Design the frame of an indoor four-wheel robot base, 30,000 a year. Measure from its top face's centre, x across, y along. It carries 15 N on top and four gear motors below, with shafts along x at y = ±58 mm, 16 mm down. Each motor's outer face lies at x = ±46.5 mm and has, from the shaft toward y = 0, a 4 mm peg at 10.8 mm, two M3 holes 17.5 mm apart at 20.5 mm, and a 4.4 mm lug at 31 mm. A 9.3 mm sleeve turns on the shaft. The 60 mm wheels start at x = ±52.5 mm and each pushes up with 9.7 N at x = ±67.5 mm. The floor is 46 mm down, and 12 mm must stay clear. Boards to fit on top: Raspberry Pi B (58 x 49 mm), Pi Zero (58 x 23 mm) and Arduino Uno.

The motors need four upright faces, square to the shafts. Bending them from the deck itself saves four brackets and their screws. I use 1.5 mm aluminium 5052-H32, which bends at a 1.5 mm inside radius. A wheel's 9.7 N, about 20 mm outside the flange, puts 196 / 20.8 = 9 MPa in the 55.5 mm bend.

Each flange ends 28.5 mm below the top, which leaves 17.5 mm to the floor. It has a 13 mm hole round the sleeve, 3.4 mm screw holes, a 4.5 mm hole for the peg and an 8 x 6 mm slot for the lug.

With 64 round holes in the deck, a progressive die pays at this volume. Notches 1.5 mm wide free the ends of each bend. Holes close beside the bends are drilled afterwards, so they stay round. The plate is 96 mm wide over the flanges, between the wheels, and widens past them into an arched bumper at each end.

The part in CadQuery (millimetres):

```python
"""Chassis plate."""

import math

import cadquery as cq

WHEEL_D = 60
AXLE_Z = WHEEL_D / 2
AXLE_Y = 58  # half the wheelbase
DECK_Z = 46  # leaves a 5.5 ring spanner room between the deck and the upper motor nuts
SHEET, BEND_R = 1.5, 1.5
PLATE_L, PLATE_W = 255, 150
WAIST_X, SHOULDER_X, BUMPER_Y, TAB_W = 47.5, 50, 93, 28  # a side tab, slotted at its root, bears 22 N at its tip: it is for a sensor, not a handle
FLANGE_X = 48  # outer face
FLANGE_DEPTH = 28.5  # from the deck's top
FLANGE_Y, FLANGE_TIP_Y, FLANGE_R = (19, 74.5), 67, 4
FLANGE_SHAFT_D, FLANGE_PEG_D, FLANGE_SCREW_D = 13, 4.5, 3.4
FLANGE_HOOK_SLOT = (8, 6)
BEND_X = FLANGE_X - SHEET - BEND_R
RELIEF, RELIEF_R = 1.5, 0.7  # a notch at each end of a bend
RELIEF_X = BEND_X - RELIEF / 2
TAB_EDGE = [(PLATE_W / 2, TAB_W / 2, 4), (WAIST_X, TAB_W / 2, 0.8), (WAIST_X, FLANGE_Y[0] - RELIEF, 0.8), (RELIEF_X, FLANGE_Y[0] - RELIEF, RELIEF_R), (RELIEF_X, FLANGE_Y[0], RELIEF_R)]
BUMPER_EDGE = [(RELIEF_X, FLANGE_Y[1], RELIEF_R), (RELIEF_X, FLANGE_Y[1] + RELIEF, RELIEF_R), (WAIST_X, FLANGE_Y[1] + RELIEF, 0.8),
               (WAIST_X, 80, 8), (SHOULDER_X, 85, 8), (SHOULDER_X, BUMPER_Y, 0.8), (80.5, BUMPER_Y, 7), (58, 116, 55), (21, PLATE_L / 2, 130)]
M3_HOLE, M4_HOLE = 3.2, 4.3  # ISO 273, fine
HOLES_QUARTERS = [(7, 124.3, M3_HOLE), (47, 116, M3_HOLE), (59, 109, M3_HOLE), (50, 99, 3.5), (70, 7, 3.5)]
HOLES_SIDES = [(57, 0, 3.5), (45, -12, M3_HOLE), (45, -85, 3.5), (42.5, 84.5, 3.5), (42, 54, 3.5), (42, 36, 3.5), (32, 26, 4.5), (32, 106.5, M4_HOLE), (4.7, 85, M3_HOLE)]
HOLES_ENDS = [(0, 98, 19), (0, 58, M4_HOLE), (0, 26, M4_HOLE), *[(x, y, M3_HOLE) for x in (-20.5, 17.5) for y in (44, 82)]]
HOLES_SINGLE = [(0, -4, 3.5)]
PI_X, PI_PITCH = 14.3, (58, 49)  # Raspberry Pi B: the middle of its four holes, and their pitch
BOARD_DATUM = (-9, 31.2)  # one hole serves both of the next two boards, whose other three are measured from it
UNO_HOLES = [(27.94, 0), (-15.24, -50.8), (33.02, -52.07)]  # Arduino Uno
ZERO_HOLES = [(23, 0), (0, -58), (23, -58)]  # Raspberry Pi Zero
SLOT_W = 3.2
BUMPER_SLOT = (31, 115.7)  # centre of one end
WING_SLOT = ((38, 114), (63.5, 100))
WINDOW_X = (15, 19.2, 29.3)  # window for an encoder disc: step, inner and outer side
WINDOW_L, WINDOW_STEP_L, WINDOW_R = 20, 7.5, 0.75
NUT_SLOT = (27.9, 37.5, 2.8, 12)  # x, y, width, length
TAB_SLOT = (48.5, 0, 4, 14)
CABLE_HOLE = (14.8, 18, 5, 9)  # passes a JST PH plug beside the six leads of the other three
MOUNT_X = 20.5
MOUNT_PITCH = 17.5
HOOK_X = 31
STAGES = [(10, 32), (12, 36), (18, 30), (12, 36)]
MODULE = 0.45
PEG_X = MODULE * sum(STAGES[1]) / 2  # the gears' second axis lies under the peg
SIGNS = [(1, 1), (-1, 1), (-1, -1), (1, -1)]


def rounded(corners, plane="XY"):
    """A closed outline from (x, y, radius) corners."""
    outline = cq.Workplane(plane)
    points = [cq.Vector(x, y) for x, y, _ in corners]
    for i, (corner, (_, _, r)) in enumerate(zip(points, corners)):
        back = (points[i - 1] - corner).normalized()
        ahead = (points[(i + 1) % len(points)] - corner).normalized()
        half_angle = back.getAngle(ahead) / 2
        trim = r / math.tan(half_angle)
        start = corner + back * trim
        outline = outline.lineTo(start.x, start.y) if i else outline.moveTo(start.x, start.y)
        if r:
            middle = corner + (back + ahead).normalized() * (r / math.sin(half_angle) - r)
            end = corner + ahead * trim
            outline = outline.threePointArc((middle.x, middle.y), (end.x, end.y))
    return outline.close()


def quarters(points):
    """A quarter's corners, mirrored into one run right round."""
    half = [*points, *[(-x, y, r) for x, y, r in points[::-1]]]
    return [*half, *[(-x, -y, r) for x, y, r in half]]


def oblong(x, y, width, length):
    return [(x + sx * width / 2, y + sy * length / 2) for sx, sy in SIGNS]


def stepped_window():
    step, inner, outer = WINDOW_X
    side = [(outer, WINDOW_L / 2), (inner, WINDOW_L / 2), (inner, WINDOW_STEP_L / 2), (step, WINDOW_STEP_L / 2)]
    return [(x, AXLE_Y + y) for x, y in side] + [(x, AXLE_Y - y) for x, y in side[::-1]]


DECK_HOLES = [
    *[(sx * x, sy * y, d) for x, y, d in HOLES_QUARTERS for sx, sy in SIGNS],
    *[(sx * x, y, d) for x, y, d in HOLES_SIDES for sx in (1, -1)],
    *[(x, sy * y, d) for x, y, d in HOLES_ENDS for sy in (1, -1)],
    *HOLES_SINGLE,
    *[(x, y, M3_HOLE) for x, y in oblong(PI_X, 0, *PI_PITCH)],
    *[(BOARD_DATUM[0] + x, BOARD_DATUM[1] + y, M3_HOLE) for x, y in [(0, 0), *UNO_HOLES, *ZERO_HOLES]],
]
DECK_SLOTS = [
    *[((-BUMPER_SLOT[0], sy * BUMPER_SLOT[1]), (BUMPER_SLOT[0], sy * BUMPER_SLOT[1])) for sy in (1, -1)],
    *[tuple((sx * x, sy * y) for x, y in WING_SLOT) for sx, sy in SIGNS],
]
DECK_WINDOWS = [
    *[[(sx * x, sy * y, WINDOW_R) for x, y in shape] for shape in (stepped_window(), oblong(*NUT_SLOT)) for sx, sy in SIGNS],
    *[[(sx * x, y, WINDOW_R) for x, y in oblong(*TAB_SLOT)] for sx in (1, -1)],
    [(x, y, WINDOW_R) for x, y in oblong(*CABLE_HOLE)],
]
MOTOR_DROP = DECK_Z - AXLE_Z
FLANGE_EDGE = [(FLANGE_Y[0], SHEET + BEND_R, 0), (FLANGE_Y[0], FLANGE_DEPTH, FLANGE_R), (FLANGE_TIP_Y, FLANGE_DEPTH, FLANGE_R), (FLANGE_Y[1], SHEET + BEND_R, 0)]
FLANGE_HOLES = [
    (AXLE_Y, MOTOR_DROP, FLANGE_SHAFT_D),
    (AXLE_Y - PEG_X, MOTOR_DROP, FLANGE_PEG_D),
    *[(AXLE_Y - MOUNT_X, MOTOR_DROP + s * MOUNT_PITCH / 2, FLANGE_SCREW_D) for s in (1, -1)],
]

outer_r = BEND_R + SHEET
diagonal = math.sqrt(0.5)
bend = (
    cq.Workplane("XZ", origin=(BEND_X, FLANGE_Y[0], -outer_r))
    .moveTo(0, BEND_R)
    .lineTo(0, outer_r)
    .threePointArc((outer_r * diagonal, outer_r * diagonal), (outer_r, 0))
    .lineTo(BEND_R, 0)
    .threePointArc((BEND_R * diagonal, BEND_R * diagonal), (0, BEND_R))
    .close()
    .extrude(FLANGE_Y[0] - FLANGE_Y[1])
)

# x runs along the flange, y down from the deck's top
flange_plane = cq.Plane(origin=(FLANGE_X, 0, 0), xDir=(0, 1, 0), normal=(-1, 0, 0))
flange = rounded(FLANGE_EDGE, flange_plane).extrude(SHEET)
for y, depth, d in FLANGE_HOLES:
    flange = flange.pushPoints([(y, depth)]).circle(d / 2).cutBlind(SHEET)
flange = flange.pushPoints([(AXLE_Y - HOOK_X, MOTOR_DROP)]).slot2D(*FLANGE_HOOK_SLOT).cutBlind(SHEET)
flanges = flange.union(bend).mirror("YZ", union=True).mirror("XZ", union=True)

plate = rounded(quarters([*TAB_EDGE, *[(BEND_X, y, 0) for y in FLANGE_Y], *BUMPER_EDGE])).extrude(-SHEET)
for d in sorted({hole[2] for hole in DECK_HOLES}):
    plate = plate.pushPoints([hole[:2] for hole in DECK_HOLES if hole[2] == d]).hole(d)
for (ax, ay), (bx, by) in DECK_SLOTS:
    length = math.hypot(bx - ax, by - ay) + SLOT_W
    angle = math.degrees(math.atan2(by - ay, bx - ax))
    plate = plate.pushPoints([((ax + bx) / 2, (ay + by) / 2)]).slot2D(length, SLOT_W, angle).cutBlind(-SHEET)
for window in DECK_WINDOWS:
    plate = plate.cut(rounded(window).extrude(-SHEET))

result = plate.union(flanges)
```
